- A shelf for a drone's flight controller and two radios, above a circuit board that feeds them.
- Datum: the aircraft's centre in plan; x right, nose toward -y; mm.
- Four posts with M5 threads carry it, at (±150, -308) and (±72, -476).
- The flight controller stands on four soft mounts, 15 in diameter with M4 threads, at (±32, -337) and (±32, -433).
- Radios, up to 60 × 64, are taped down with their centres at (±222, -335).
- Leads come up from below near the centre line, at y -447, and beside the radios, at about (±135, -375). One goes down behind the flight controller, at (0, -320).
- The body narrows toward the nose: stay within x ±285 at y -365 and x ±180 at y -500.
- Equipment 0.45 kg in all, a radio up to 0.07 kg; vibration from the rotors, which turn at 1,950 rpm in a loaded hover and 2,700 rpm at most.
- Quantity: 100 a year.

The load is under half a kilogram, so a sheet on four posts will bear it. I laser-cut it from 1.5 mm 5052 and fold flanges down along its rear edge and its two sloping ones.

Flat, it would be too limp for the rotors' vibration. A radio and the sheet under it, about 0.11 kg, hang 72 mm outside their post on a neck 45 mm wide: 3 × 70,000 × 12.7 / 72³ = 7.1 N/mm, which would swing at about 40 Hz, and the rotors turn at 32 to 45 Hz. So a flange hangs 12 mm below the sheet along the rear edge, which makes that neck some 70 times as stiff, with 876 mm⁴ for 12.7, and one along each sloping edge works against twist.

With the neck so stiff, the rest of the sheet counts too. If the rear posts only prop it, the rear edge also bends over the 300 mm between them: 6 × 70,000 × 876 / (72² × (2 × 72 + 3 × 300)) = 68 N/mm. A radio's centre lies 50 mm in front of the rear fold and twists it. The sloping flanges pass that on to the front posts, 193 mm from the fold, through 93 mm of flat strip 55 mm wide: 12 × 70,000 × 15.5 / 93³ × (193 / 50)² = 240 N/mm. Together that is 53 N/mm, and with the flanges' weight, 0.12 kg in all, a radio swings at about 105 Hz, over twice the rotors' 45 Hz.

The flanges stay within the plan, and a slot at each end keeps the folds from tearing. The sloping ones end at x ±165, so that they pass outside the rear posts when the deck slides in from behind.

The plan is 536 mm wide at the rear, to reach under both radios, and tapers to 300 mm at y -495, because the body narrows there. Post holes are 5.5 mm and those for the soft mounts 4.5 mm.

Three windows let the leads up and save weight, though the outer two are what narrows the radios' necks to 45 mm. The middle one, 44 × 150 mm, lies under the flight controller and reaches y -460, past its leads. Its edges stay 2.5 mm clear of the soft mounts. The two outer ones, 110 × 110 mm, open beside the radios. Between the windows, 35 mm strips remain under the mounts, so each mount stands fully on metal.

The model, in CadQuery:

```python
"""Avionics deck."""

import math
import cadquery as cq

SHEET_T, SHEET_R = 1.5, 1.5  # the radius is that inside the folds
DECK_FLANGE = 12  # below the sheet
REAR_FLANGE_L, SLOPING_FLANGE_L = 500, 130  # the sloping ones pass outside the rear posts as the deck slides in
FOLD_SLOT = (2, 4)  # at each end of a flange: width, depth
DECK = [(268, -285), (268, -365), (150, -495)]  # the right half
DECK_REAR_R, DECK_R = 15, 30  # corner radii: at the rear edge, elsewhere
DECK_POSTS = [(150, -308), (-150, -308), (72, -476), (-72, -476)]
PILOT_AT = (0, -385)
DAMPER_XY = (32, 48)
CLEAR = {3: 3.4, 4: 4.5, 5: 5.5, 6: 6.6, 8: 9}


def windows(spots, length, width, radius=15):
    return (
        cq.Workplane("XY")
        .pushPoints(spots)
        .rect(length, width)
        .extrude(SHEET_T)
        .edges("|Z")
        .fillet(radius)
    )


def folds():
    """The middle of each folded edge, with x pointing inward, and its flange's length."""
    (x1, y1), (x2, y2) = DECK[1:]
    x, y, slope = (x1 + x2) / 2, (y1 + y2) / 2, math.degrees(math.atan2(x1 - x2, y1 - y2))
    up = cq.Vector(0, 0, 1)
    return [
        (cq.Location(cq.Vector(0, DECK[0][1], 0), up, -90), REAR_FLANGE_L),
        (cq.Location(cq.Vector(x, y, 0), up, 180 - slope), SLOPING_FLANGE_L),
        (cq.Location(cq.Vector(-x, y, 0), up, slope), SLOPING_FLANGE_L),
    ]


def flange(length):
    """A flange along y with its fold; its outer face lies on x = 0 and the sheet's underside on z = 0."""
    inner = FOLD_SLOT[1] + 1  # laps into the sheet
    return (
        cq.Workplane("XZ", origin=(0, length / 2, 0))
        .moveTo(inner, SHEET_T)
        .lineTo(SHEET_T + SHEET_R, SHEET_T)
        .tangentArcPoint((0, -SHEET_R), relative=False)
        .lineTo(0, -DECK_FLANGE)
        .lineTo(SHEET_T, -DECK_FLANGE)
        .lineTo(SHEET_T, -SHEET_R)
        .tangentArcPoint((SHEET_T + SHEET_R, 0), relative=False)
        .lineTo(inner, 0)
        .close()
        .extrude(length)
    )


sheet = (
    cq.Workplane("XY")
    .polyline(DECK + [(-x, y) for x, y in reversed(DECK)])
    .close()
    .extrude(SHEET_T)
    .edges("|Z and (not >Y)")
    .fillet(DECK_R)
    .edges("|Z and >Y")
    .fillet(DECK_REAR_R)
)

sheet = (
    sheet.faces(">Z")
    .workplane(origin=(0, 0, 0))
    .pushPoints(DECK_POSTS)
    .hole(CLEAR[5])
    .faces(">Z")
    .workplane(origin=(*PILOT_AT, 0))
    .rarray(2 * DAMPER_XY[0], 2 * DAMPER_XY[1], 2, 2)
    .hole(CLEAR[4])
    .cut(windows([PILOT_AT], 44, 150, 12))
    .cut(windows([(-112, -385), (112, -385)], 110, 110, 25))
)

for place, length in folds():
    # room for the fold and its slots
    room = cq.Workplane("XY").box(2 * FOLD_SLOT[1], length + 2 * FOLD_SLOT[0], 4 * SHEET_T)
    sheet = sheet.cut(room.val().moved(place)).union(flange(length).val().moved(place))

result = sheet
```
